- The bone inside a soft fingertip; it also keeps the tip from being pulled off.
- Datum: end face of the metal fork that carries the fingertip.
- The fork has a 2.5 mm hole, 6.6 mm deep, square to that face. The fixing must be permanent.
- The soft tip reaches 18.4 mm beyond the face on two fingers and 22.9 mm on a third. One part serves all three.
- The tip is moulded with a matching cavity and is pushed on by hand.
- Load: 8 N sideways, up to 16.9 mm from the face.
- 600 a year, three to a hand.

Without a stiff core a soft tip would bend away from what it presses on. The core reaches 13 mm into the tip, which leaves at least 5 mm of soft material in front of it on the shorter fingers.

A 5 mm shank, 2.52 mm in diameter, is pressed into the 2.5 mm hole. If it took the whole load alone, the bending stress at the fork's face would be 8 × 16.9 / 1.57 = 86 MPa, far below what aluminium 7075-T6 bears. Steel would add weight at the end of the finger for nothing.

Outside the fork the core is 3.2 mm thick. Near its end a barb steps out to 4.6 mm and then tapers to 2.6 mm at the nose. The tip slides on over the taper and catches behind the square step. All of it is round, so it is turned from bar, shank first.

The part in CadQuery (millimetres):

```python
"""Long core."""

import cadquery as cq

PRESS = 0.02  # press fits; it goes on the shaft
LEAD_IN = 0.3
CORE_SHANK_D = 2.5
CORE_SHANK_L = 5
CORE_D = 3.2
BARB_D = 4.6
BARB_L = 1.6
LONG_CORE_L = 13


def turned(*points):
    """A half section for a revolve about Z, from (diameter, z) pairs."""
    return cq.Workplane("XZ").polyline([(d / 2, z) for d, z in points]).close()


def core_profile(length):
    return [(CORE_D, 0), (CORE_D, length - BARB_L), (BARB_D, length - BARB_L), (BARB_D, length - BARB_L + 0.3), (CORE_D - 0.6, length)]


CORE_SHANK = [(CORE_SHANK_D + PRESS - 0.2, -CORE_SHANK_L), (CORE_SHANK_D + PRESS, LEAD_IN - CORE_SHANK_L), (CORE_SHANK_D + PRESS, 0)]
profile = [*CORE_SHANK, *core_profile(LONG_CORE_L)]
bore = 0

result = turned((bore, profile[0][1]), *profile, (bore, profile[-1][1])).revolve(360, (0, 0, 0), (0, 1, 0))
```
